This plate closes a wheel motor's front, carries its front bearing and keeps the hub's grease out of the motor; 200 a year. From the back face of the leg that the motor is bolted to, inward positive: the leg and, from 23 mm, the axle behind it have a 140 mm bore, a fixed gear ring starts at 30 mm, and turning pin heads within a radius of 44 reach back to 28.5. The leg has four M8 threads on 178 mm. On the other side comes a housing 196 mm across with a 150 mm bore. A 6005 bearing (25 × 47 × 12) lies from −6 to 6, and the 25 mm shaft runs in a 40 × 7 seal beyond it, toward the gear ring. The motor gives 9.6 N·m at peak, and must stay shut when it is taken off.

The torque is small, so alignment and sealing decide the shape. I turn it from 6061, so that the bearing's seat and both centring diameters share one axis, and anodise it.

A flange of 196 × 8 lies between leg and housing. On one side a 3 mm spigot centres the housing; on the other a 139.95 nose centres the motor in the leg. Deeper in, the nose drops to 139.6, so it doesn't fight the axle for the centre. It ends 0.1 short of the fixed ring. An O-ring in a groove near its tip seals it in the bore.

The bearing stops against a 36 mm bore, and the shaft seal sits beyond it on the grease side. A recess 100 across and 2.9 deep clears the pin heads by 1.5. Four 9 mm holes pass the M8 screws, and two sunk M4 screws hold the housing on while the motor is off.

CAD program (CadQuery, mm):

```python
"""Motor plate, about the wheel's axis. The leg's back face lies on z = -80, and +Z points into the leg."""

import cadquery as cq
from math import dist

SEAT_DEPTH = 2  # the axle sits this deep in the leg's face
LEG_FACE = -55
LEG_T = 25
LEG_BACK = LEG_FACE - LEG_T
FIRST_MID = -43
FIT = 0.05
TIGHT = 0.012
AXLE_BORE = 140
NOSE_D = 139.6
AXLE_END = LEG_FACE - SEAT_DEPTH
FIXED_RING_W = 14
FRONT_BEARING = (25, 47, 12, -86)  # 6005
SHAFT_SEAL = (25, 40, 7, -71)
PLATE_ORING = (136, 3.3, -54, 2.5)
MOTOR_D = 196
MOTOR_FRONT = -88
MOTOR_PCD = 178
MOTOR_PLATE_SCREWS = 2
STATOR_D = 150
CLEAR = {3: 3.4, 4: 4.5, 5: 5.5, 6: 6.6, 8: 9, 10: 11, 12: 13.5}
SUNK_HEAD = 9  # ISO 10642 M4
LEAD = 0.5  # lead-in chamfer

FRONT_END = FRONT_BEARING[3] + FRONT_BEARING[2]
RING_BACK = FIRST_MID - FIXED_RING_W / 2
FRONT_SEAT = FRONT_BEARING[1] - TIGHT
MOTOR_PLATE = [(FRONT_SEAT, MOTOR_FRONT - 3, 1), (STATOR_D - FIT, MOTOR_FRONT - 3, LEAD), (STATOR_D - FIT, MOTOR_FRONT), (MOTOR_D, MOTOR_FRONT, LEAD), (MOTOR_D, LEG_BACK, LEAD),
               (AXLE_BORE - FIT, LEG_BACK), (AXLE_BORE - FIT, AXLE_END - 2), (NOSE_D, AXLE_END - 1), (NOSE_D, RING_BACK - 0.1, LEAD), (100, RING_BACK - 0.1, LEAD), (100, RING_BACK - 3),
               (SHAFT_SEAL[1], RING_BACK - 3, 1), (SHAFT_SEAL[1], SHAFT_SEAL[3]), (36, SHAFT_SEAL[3], 0.3), (36, FRONT_END, 0.3), (FRONT_SEAT, FRONT_END)]


def chamfered(section):
    """The corners of a half section as (radius, z), with their chamfers cut."""
    corners, out = [(p[0] / 2, p[1]) for p in section], []
    for i, (here, given) in enumerate(zip(corners, section)):
        for other in (corners[i - 1], corners[(i + 1) % len(corners)]) if len(given) > 2 else (None,):
            out.append(tuple(a + (b - a) * given[2] / dist(here, other) for a, b in zip(here, other)) if other else here)
    return out


def groove(root, width, middle):
    return cq.Workplane("XY", origin=(0, 0, middle - width / 2)).circle(root / 2 + 10).circle(root / 2).extrude(width)


leg_side = cq.Workplane("XY", origin=(0, 0, LEG_BACK))

part = cq.Workplane("XZ").polyline(chamfered(MOTOR_PLATE)).close().revolve(360, (0, 0, 0), (0, 1, 0))
part = part.cut(groove(*PLATE_ORING[:3]))
part = part.copyWorkplane(leg_side).polarArray(MOTOR_PCD / 2, 45, 360, 4).hole(CLEAR[8])
# For M4 screws.
part = part.copyWorkplane(leg_side).polarArray(MOTOR_PCD / 2, 0, 360, MOTOR_PLATE_SCREWS).cskHole(CLEAR[4], SUNK_HEAD, 90)

result = part
```
